Seal the joint between an aluminium servo case and its plastic top. The case has a rebate 28.0 × 12.4 mm with 1 mm corners, 1.2 deep. The cover enters it by 0.4, so the gap is 0.8, and tolerances take it from 0.7 to 0.9. Along the straight sides, the face of the cover's rim runs from 0.05 to 0.5 inside the rebate's edge; at one end it starts at 0.15.

The gear pocket begins 0.6 inside the rebate's edge along the straight sides, and nothing may hang into it. Its corners are cut off for four screws of 1.4 mm at (±12.8, ±5) from the centre. In the rebate's floor, each screw hole opens to 1.98 across for a depth of 0.7.

The gasket goes in before the gears and must stay put while they are stacked. It sees spray, short dips and grease. Screw force is small, as the screws bite in plastic. 30,000 a year.

Small screws cannot flatten a broad gasket, so only a narrow bead does the sealing. The flat ring is 0.7 thick, and a bead 0.3 wide and 0.3 high runs round it, 0.14 inside the outer edge. The total of 1.0 is squeezed by 10% in the widest gap and by 30% in the narrowest.

Along the sides the ring is 0.45 wide on a 0.6 ledge, so it keeps clear of the gear pocket. At the corners it widens to surround the screws, which lie inside the bead.

A ring this thin would wander during assembly. Four hollow pegs, 2.06 across and 0.7 long, therefore button into the 1.98 openings of the screw holes. Chamfered ends help them in, and the screws pass through their 1.4 bores.

The pegs also carry the bead, so they are long enough to stand on the floors of the openings, which reach 0.26 under the 0.3 wide bead. Pegs of 0.6 would end 0.1 above those floors. The widest gap squeezes the bead by only 0.1, and at the screws it could sink by as much instead of sealing.

It is compression moulded in nitrile rubber (NBR), parted at one face. A soft grade, 50 Shore A, suits the small screws. Silicone is the wrong rubber here, as it swells in mineral-oil and silicone greases alike. In the narrowest gap the squeezed ring already takes about 0.57 of the 0.6 ledge, so a swollen one could hang into the gear pocket.

CAD program (build123d, mm):

```python
"""Upper gasket, moulded in nitrile rubber (NBR)."""

from build123d import *

LENGTH = 29
WIDTH = 13.4
WALL = 1
ROOM_DIAGONAL = 16  # x + y along the corner blocks that take the screws
SCREW_X, SCREW_Y = 12.8, 5
SCREWS = [(sx * SCREW_X, sy * SCREW_Y) for sx, sy in ((1, 1), (-1, 1), (-1, -1), (1, -1))]
RIM = 0.5
REBATE_CORNER = 1
GASKET, GASKET_INSET, BEAD_INSET, BEAD_W, BEAD_H = 0.7, 0.98, 0.17, 0.3, 0.3  # 1 high in a gap of 0.7 to 0.9: squeezed 10 to 30%
PEG_D = 2.06
PEG_H = 0.7  # stands on the floor of the screw hole's opening, to carry the bead
POCKET_CORNER = 1.7
LEAD_IN = 0.1
SCREW_D = 1.4
DOWN = (Align.CENTER, Align.CENTER, Align.MAX)


def level(z):
    return Plane.XY.offset(z)


def room_corners(inset, start=None, diagonal=None):
    """The inside of the case, clear of the four screws; with start, only what lies beyond that x."""
    x, y = LENGTH / 2 - inset, WIDTH / 2 - inset
    diagonal = diagonal or ROOM_DIAGONAL - (inset - WALL)
    half = [(diagonal - y, -y), (x, x - diagonal), (x, diagonal - x), (diagonal - y, y)]
    other = [(-a, -b) for a, b in half] if start is None else [(start, y), (start, -y)]
    return half + other


def room(inset, z=0, corner=POCKET_CORNER, start=None, diagonal=None):
    with BuildSketch(level(z)) as outline:
        Polygon(*room_corners(inset, start, diagonal), align=None)
        fillet(outline.vertices(), corner)
    return outline.sketch


def rebate(play=0, z=0):
    with BuildSketch(level(z)) as outline:
        RectangleRounded(LENGTH - 2 * (RIM + play), WIDTH - 2 * (RIM + play), REBATE_CORNER - play)
    return outline.sketch


with BuildPart() as gasket:
    with BuildSketch():
        add(rebate(0.03))
        add(room(GASKET_INSET), mode=Mode.SUBTRACT)
    extrude(amount=GASKET)
    with BuildSketch(level(GASKET)):
        add(rebate(BEAD_INSET))
        add(rebate(BEAD_INSET + BEAD_W), mode=Mode.SUBTRACT)
    extrude(amount=BEAD_H)
    fillet(gasket.faces().sort_by(Axis.Z)[-1].edges(), BEAD_W / 3)
    with Locations(*SCREWS):
        Cylinder(PEG_D / 2, PEG_H, align=DOWN)
    chamfer(gasket.edges().group_by(Axis.Z)[0], LEAD_IN)
    with Locations(*SCREWS):
        Hole(SCREW_D / 2)

result = gasket.part
```
